A safety hoop runs ahead of a wrapper's turning arm and gives way when it touches someone. This part joins the hoop to its linear guide.

Datum: mast centre; x toward the hoop's nose, y away from the pallet.
- Two runner blocks above, centred at (66, 50) and (136, 50), each with four M4 threads at ±7.5 and ±14.5 mm.
- Hoop legs, inner faces: one at y = 164; the other slants from y = -93 at x = 38 to y = -130 at x = 176. The legs are 4 mm thick. M5 screws, square to each leg, at x = 52 and 160 on its outer face, 5 mm below the blocks.
- Switch ramp on top: M4 screws at (60, -19) and (155, -19).
- Return spring: M6 post at (-72, 95), 15 to 48 N.
- Travel 210 mm. At y = 50 a buffer waits at x = 176 and a stop pin's face at x = -172.
- Height available, screw heads included: 18 mm.
- Keep it light, since it strikes with the hoop. 40 a year.

Everything bolts to one level, so a flat plate does the whole job. In 5052 aluminium it weighs about 1.1 kg; steel would be about 3.2 kg, all of it striking the person's leg with the hoop.

The thickness comes from the edges. The hoop's M5 screws are tapped 14 mm deep into them, and 10 mm of plate leaves 2.5 mm above and below each thread. With the M4 heads underneath, the stack is 14 mm of the 18 available.

The outline follows the legs' inner faces, one edge square and one slanted at 15 degrees, so both legs lie flat against it. The ends at x = 38 and 176 meet pin and buffer directly, which gives the 210 mm of travel without extra stops. A 20 mm wide tail reaches back to the spring's post. The plate is laser cut, drilled and tapped.

The part in build123d (millimetres):

```python
"""Bumper bar."""

from math import cos, radians, sin, tan
from build123d import *

def polar(radius, angle, centre=(0, 0)):
    return centre[0] + radius * cos(radians(angle)), centre[1] + radius * sin(radians(angle))


def grid(xs, ys):
    return [(x, y) for y in ys for x in xs]


def both(size):
    return -size, size


def shifted(points, by):
    return [(x + by[0], y + by[1]) for x, y in points]


PITCH = {3: 0.5, 4: 0.7, 5: 0.8, 6: 1, 8: 1.25, 10: 1.5, 12: 1.75, 16: 2}
CLEAR = {3: 3.4, 4: 4.5, 5: 5.5, 6: 6.6, 8: 9, 10: 11, 12: 13.5, 16: 17.5}
HOOP_AT = (400, -10)
HOOP_R = 178
HOOP_T = 4
HOOP_SPLAY = 15
HOOP_SCREWS = (52, 160)
TRACK_Y = 50
RUNNERS = grid((66, 136), [TRACK_Y])
RUNNER_SCREWS = grid(both(7.5), both(14.5))
BAR_XS = (38, 176)
BAR_T = 10
BAR_TAIL_W = 20
BUMPER_POSTS = grid((-72, 170), [95])
RAMP_SCREWS = grid((60, 155), [-19])
SOUTH = (0, -1, 0)
BASED = (Align.CENTER, Align.CENTER, Align.MIN)
CUT = Mode.SUBTRACT


def holes(points, d):
    """Round holes in the open sketch."""
    with Locations(*points):
        Circle(d / 2, mode=CUT)


def panel(xs, ys, corner=0, mode=Mode.ADD):
    """A rectangle between two xs and two ys, in the open sketch."""
    with Locations((sum(xs) / 2, sum(ys) / 2)):
        RectangleRounded(xs[1] - xs[0], ys[1] - ys[0], corner, mode=mode) if corner else Rectangle(xs[1] - xs[0], ys[1] - ys[0], mode=mode)


def boss(at, along, d, length, mode=Mode.ADD):
    with Locations(Plane(at, z_dir=along)):
        Cylinder(d / 2, length, align=BASED, mode=mode)


def drill(at, along, d, depth):
    boss(at, along, d, depth, CUT)


def tap(at, along, size, depth):
    """A blind tapped hole: the thread, four pitches of core hole, and the drill's point."""
    core, floor = size - PITCH[size], depth + 4 * PITCH[size]
    drill(at, along, size, depth)
    drill(at, along, core, floor)
    with Locations(Plane(at, z_dir=along).offset(floor)):
        Cone(core / 2, 0, core / 2 / tan(radians(59)), align=BASED, mode=CUT)


def near_leg(x, radius):
    """The point at x on the hoop's slanted leg, on the face that has this radius in the bend."""
    return x, HOOP_AT[1] - radius / cos(radians(HOOP_SPLAY)) + (HOOP_AT[0] - x) * tan(radians(HOOP_SPLAY))


def hoop_screws():
    inward = (*polar(1, 90 - HOOP_SPLAY), 0)
    return [(near_leg(x, HOOP_R), inward) for x in HOOP_SCREWS] + [((x, HOOP_AT[1] + HOOP_R), SOUTH) for x in HOOP_SCREWS]


def runner_screws():
    return [p for at in RUNNERS for p in shifted(RUNNER_SCREWS, at)]


inner, (left, right), (post_x, post_y) = HOOP_R - HOOP_T, BAR_XS, BUMPER_POSTS[0]
with BuildPart() as part:
    with BuildSketch():
        Polygon(near_leg(left, inner), near_leg(right, inner), (right, HOOP_AT[1] + inner), (left, HOOP_AT[1] + inner), align=None)
        panel((post_x - BAR_TAIL_W / 2, right), (post_y - BAR_TAIL_W / 2, post_y + BAR_TAIL_W / 2), 6)
        holes([BUMPER_POSTS[0]], 6)
        holes(runner_screws() + RAMP_SCREWS, CLEAR[4])
    extrude(amount=BAR_T)
    for at, way in hoop_screws():
        tap(Vector(*at, BAR_T / 2) + Vector(way) * HOOP_T, way, 5, 14)

result = part.part
```
